This is the surface that a thumb presses and two fingers turn, thousands of times a week, on a laboratory pipette.

- It fits over a polypropylene stem, 11.4 mm across. A bead, 0.3 mm high and broken only by the keyways, has its crest 0.6 to 1.05 mm below the stem's top.
- Two opposite keyways run down the stem, 3.4 mm wide and 1.3 mm deep.
- At full stroke, a collar 20.5 mm wide stands 4.2 mm below the stem's top. The cap must not touch it.
- Push: up to 35 N. Twist: up to 40 N·mm, without slip or rattle.
- It is fitted once, by hand, from above, after the stem is in place, and stays on.
- Gloves, ethanol, steam at 121 °C.
- 50,000 a year.

A snap fit suits a cap that goes on once by hand. Polypropylene stretches enough for it: passing the 0.3 mm bead strains the bore by about 0.28/5.72 = 5%, and the same give lets the moulded cap strip off its core.

The bore is 11.44 mm, close on the stem so that nothing rattles, with a flared mouth to start it. A groove under the roof takes the bead. Two keys, 3.2 mm wide and 1.2 mm deep, sit in the keyways and carry the twist, so the snap only has to hold the cap down.

The cap is 16.5 mm wide, a broad pad for the thumb, and 5 mm high. The roof is 1.8 mm thick and rests on the stem's top, which takes the push directly. The skirt ends 3.2 mm below that top, 1 mm clear of the collar. The edges are rounded 3 mm above and 1.8 mm below, and the mould parts at the widest line between them.

The model, in CadQuery:

```python
"""Button cap, upright, with its origin at the skirt's lower edge, 3.2 mm below the stem's top.

CAP_LOW and STEM_TOP are heights above the foot of the pipette's handle, with the button up and the volume set to 200 microlitres.
"""

import cadquery as cq

CAP_D, CAP_LOW, CAP_T, STEM_D, BEAD = 16.5, 138.3, 5, 11.4, 0.3
STEM_TOP = 141.5
KEY_W = 3.4
KEY_DEPTH = 1.3


def spin(*points):
    """Revolves a polygon of (radius, height) about z."""
    return cq.Workplane("XZ").polyline(points).close().revolve(360, (0, 0, 0), (0, 1, 0))


stem_r, roof = STEM_D / 2, STEM_TOP - CAP_LOW
cap = (
    cq.Workplane("XY")
    .circle(CAP_D / 2)
    .extrude(CAP_T)
    .faces(">Z").edges().fillet(3)
    .faces("<Z").edges().fillet(1.8)
)
cap = cap.cut(
    spin((0, 0), (stem_r + 0.3, 0), (stem_r + 0.02, 0.6), (stem_r + 0.02, roof - 1.3), (stem_r + BEAD + 0.02, roof - 1.1),
         (stem_r + BEAD + 0.02, roof), (0, roof))
)
keys = (  # keys that turn the stem
    cq.Workplane("XY")
    .workplane(offset=roof)
    .pushPoints([(0, -STEM_D / 2), (0, STEM_D / 2)])
    .rect(KEY_W - 0.2, 2 * KEY_DEPTH - 0.2)
    .extrude(0.6 - roof)
)

result = cap.union(keys)
```
